Two springs pull a breaker's contacts open. Each hooks onto a pin in the tails of a pair of arms on the turning pole shaft.

Datum: the middle between the two arms.
- Arms: 4 mm thick, inner faces at ±4.2 mm, holes 8 mm.
- Spring: hook of 2 mm wire at 26 mm, to one side. It pulls with 63 N when open and 129 N when closed, across the pin.
- The shaft swings by 50°, so the hook turns on the pin at each operation, for 10,000 operations.
- On one of the two pins, a pair of 2 mm plates also swings between the arms.
- A bearing block stands at 35 mm on the spring's side.
- The hook must not wander along the pin.

8,000 a year.

The pin is held in two arms and loaded on its free end, and a wire hook rubs on it. So it is 16MnCr5, cold headed, then case hardened and ground to 7.94 mm.

An 11 mm head and an E-clip hold it in the arms. The clip's groove starts 16.6 mm from the head, which leaves 0.2 mm of play. Beyond it the shank runs on to 31.3 mm from the middle, short of the bearing block.

At 26 mm a groove 2.4 wide and 1.2 deep keeps the 2 mm wire in place. The weakest section is the clip's groove, 7 mm in diameter and just outside the arm: 129 x 17.7/33.7 = 68 MPa. That is low for this steel, so the groove can stay where the clip needs it.

The part in OpenSCAD (millimetres):

```openscad
// Tail pin. Its long end takes an opening spring's hook.
// z = 0 lies under the head, 8.3 mm before the middle between the arms; z points to the spring's side.

$fn = 96;

PLAY = 0.2;  // between plates that turn side by side
FIT = 0.06;
CLIP_T = 0.9;  // DIN 6799, thickness for a groove of 7
HOOK_GROOVE = [1.2, 2.4];  // depth and width, for the loop of a tension spring
POLES = [-95, 0, 95];
LINK_T = 4;
CORE_T = 8;
PIN_D = 8;
PIN_HEAD = [11, 1.5];  // diameter and thickness
PIN_GROOVE = 7;
INNER_X = CORE_T / 2 + PLAY;
SHORT_GRIP = 2 * (INNER_X + LINK_T) + PLAY;
OPENING_X = 121;

grip = SHORT_GRIP;
beyond = 23;
hook = OPENING_X - POLES[2] + SHORT_GRIP / 2;
lead = 0.4;  // chamfer at both ends

shank = PIN_D - FIT;

// Half section of the headed shaft with its clip groove, as (radius, z).
module shaft_profile() {
    head_r = PIN_HEAD[0] / 2;
    r = shank / 2;
    groove_r = PIN_GROOVE / 2;
    groove_end = grip + CLIP_T + 0.05;
    end = grip + beyond;

    polygon([
        [0, -PIN_HEAD[1]],
        [head_r - lead, -PIN_HEAD[1]],
        [head_r, -PIN_HEAD[1] + lead],
        [head_r, 0],
        [r, 0],
        [r, grip],
        [groove_r, grip],
        [groove_r, groove_end],
        [r, groove_end],
        [r, end - lead],
        [r - lead, end],
        [0, end]
    ]);
}

module hook_groove(diameter, at) {
    depth = HOOK_GROOVE[0];
    width = HOOK_GROOVE[1];
    translate([diameter / 2 - depth, at - width / 2])
        square([diameter / 2 + depth, width]);
}

rotate_extrude()
    difference() {
        shaft_profile();
        hook_groove(shank, hook);
    }
```
